- Carries the sensor column of a patrol robot on four posts, and the cover's deck. 40 a year.
- Datum: column axis, x/y, front at −y.
- Posts below, M5 from above: ±90/−66, ±125/98. Nothing may stand up there.
- Column foot on top, 100 square: M8 from below on an 80 square, 4 mm pins at 0/±40.
- Deck screws, M4, from above: 132 square.
- Laser scanner, 50 square, at 0/−172, standing up through the plate's level. Its cradle hangs below on M4 at ±43/−172.
- Leads pass up through rubber grommets: holes of 18 at 0/0 and 70/−34, and of 25 at 70/0, for a 5 mm panel.
- Surrounding cover, inside: 286 wide, from 202 ahead to 145 behind, corners R42.
- Load: 43 N m from a push on the column.

Everything here is a hole or an edge, so the part stays flat: 5 mm aluminium 5052-H32, laser cut. The pin holes are then reamed, the M4 holes tapped and the post holes countersunk. Five millimetres suits the grommets and gives M4 seven turns of thread, so deck and cradle need no nuts.

The outline is 270 x 329 with R36 corners and keeps 8 mm or more from the cover. A slot 54 wide, open at the front edge, lets the scanner stand up through the plate.

The column's 43 N m reaches the posts as about 200 N on each side. At the edge of the foot, 57 mm from the posts' mean line, that is 11.4 N m. Over a strip 164 wide it gives about 17 MPa, a small part of what the sheet bears. Countersunk screws over the posts leave the top flush.

The model, in OpenSCAD:

```openscad
// Upper plate.

$fn = 96;

SCANNER_Y = -172;
FRONT_POST = [90, -66];
REAR_POST = [125, 98];
PLATE_T = 5;
PLATE_W = 270;
PLATE_FRONT = -193;
PLATE_REAR = 136;
PLATE_R = 36;
DECK_SCREWS = 132;
RISER_X = 70;
GROMMET_HOLE = 25;
COLUMN_GROMMET_HOLE = 18;
RELEASE_Y = -34;
SCANNER_BOX = 50;
CRADLE_SCREWS = 86;
DOWEL_SLIP = 4.05;
FOOT_PITCH = 80;
CLEAR_5 = 5.5;  // ISO 273 clearance holes
CLEAR_8 = 9;
SINK_5 = 11.2;  // ISO 10642 heads
POSTS = [for (p = [FRONT_POST, REAR_POST], side = [-1, 1]) [side * p[0], p[1]]];
PLATE_GROMMETS = [[0, 0], [RISER_X, RELEASE_Y]];
eps = 0.01;

// The corners of a rectangle about x, y; two points if it has no width or no length.
function grid(dx, dy, x = 0, y = 0) =
    [for (i = dx == 0 ? [0] : [-1, 1], j = dy == 0 ? [0] : [-1, 1])
        [x + i * dx / 2, y + j * dy / 2]];

FOOT_DOWELS = grid(0, FOOT_PITCH);

module rounded(w, l, r, y = 0) {
    translate([0, y])
        offset(r = r)
            square([w - 2 * r, l - 2 * r], center = true);
}

module holes(d, places) {
    for (p = places)
        translate(p)
            circle(d = d);
}

module countersunk_hole(d, head) {
    sink = (head - d) / 2;  // 90 degree countersink
    translate([0, 0, -eps])
        cylinder(d = d, h = PLATE_T + 2 * eps);
    translate([0, 0, PLATE_T - sink])
        cylinder(d1 = d, d2 = head + 2 * eps, h = sink + eps);
}

module plate() {
    difference() {
        linear_extrude(PLATE_T)
            difference() {
                rounded(PLATE_W, PLATE_REAR - PLATE_FRONT, PLATE_R, (PLATE_FRONT + PLATE_REAR) / 2);
                rounded(SCANNER_BOX + 4, 2 * SCANNER_BOX + 4, 5, SCANNER_Y - SCANNER_BOX / 2);
                holes(COLUMN_GROMMET_HOLE, PLATE_GROMMETS);
                holes(GROMMET_HOLE, [[RISER_X, 0]]);
                holes(CLEAR_8, grid(FOOT_PITCH, FOOT_PITCH));
                holes(DOWEL_SLIP, FOOT_DOWELS);
                holes(4, concat(grid(DECK_SCREWS, DECK_SCREWS), grid(CRADLE_SCREWS, 0, 0, SCANNER_Y)));
            }
        for (p = POSTS)
            translate(p)
                countersunk_hole(CLEAR_5, SINK_5);
    }
}

plate();
```
